Inside a potted sensor, a circuit board stands on edge behind a ferrite core, along the core's axis. We need the small piece that joins the two and keeps the board central until the resin sets.

The core's back is flat, with a 5.4 mm hole in its middle. The board is 1 mm thick, and its front edge should lie 1 to 2 mm behind the core. Coil leads come out 7.5 mm or more from the axis and must stay free. Epoxy has to reach the hole in the core, too. Handling during soldering is the main load, and service temperature is -25 to +70 °C. Make it for 100,000 sensors a year.

The piece only has to locate and be glued, so it is one small moulding in glass-filled PBT, which keeps its size near soldering. It parts at the shoulder and needs no side slides.

A 5.2 mm peg, 3 mm long with a chamfered tip, enters the core's hole with 0.2 mm of play for adhesive. The 7 mm head rests on the core's back and stays well inside the coil leads. Across it runs a 1.3 mm slot for the 1 mm board. The slot's floor is 1.1 mm above the shoulder, which sets the board's distance, and its sides hold the board over 2.9 mm.

A 2.6 mm hole runs right through. It gives resin a way into the core and leaves a 1.3 mm wall in the peg, so the moulding has no thick middle to sink.

CAD program (CadQuery, mm):

```python
"""Board adapter. Its peg centres it in the core, and its slot takes the board's front edge."""

import cadquery as cq

EDGE = 0.2
PEG_D, PEG_L, ADAPTER_D, ADAPTER_L, ADAPTER_BORE, ADAPTER_FLOOR = 5.2, 3, 7, 4, 2.6, 1.1
BOARD_SLOT = 1.3

adapter = (
    cq.Workplane("XY")
    .circle(PEG_D / 2)
    .extrude(PEG_L)
    .edges("<Z")
    .chamfer(EDGE)
    .faces(">Z")
    .workplane()
    .circle(ADAPTER_D / 2)
    .extrude(ADAPTER_L)
    .faces(">Z")
    .workplane()
    .hole(ADAPTER_BORE)
    .faces(">Z")
    .workplane()
    .rect(2 * ADAPTER_D, BOARD_SLOT)
    .cutBlind(-(ADAPTER_L - ADAPTER_FLOOR))
)

result = adapter
```
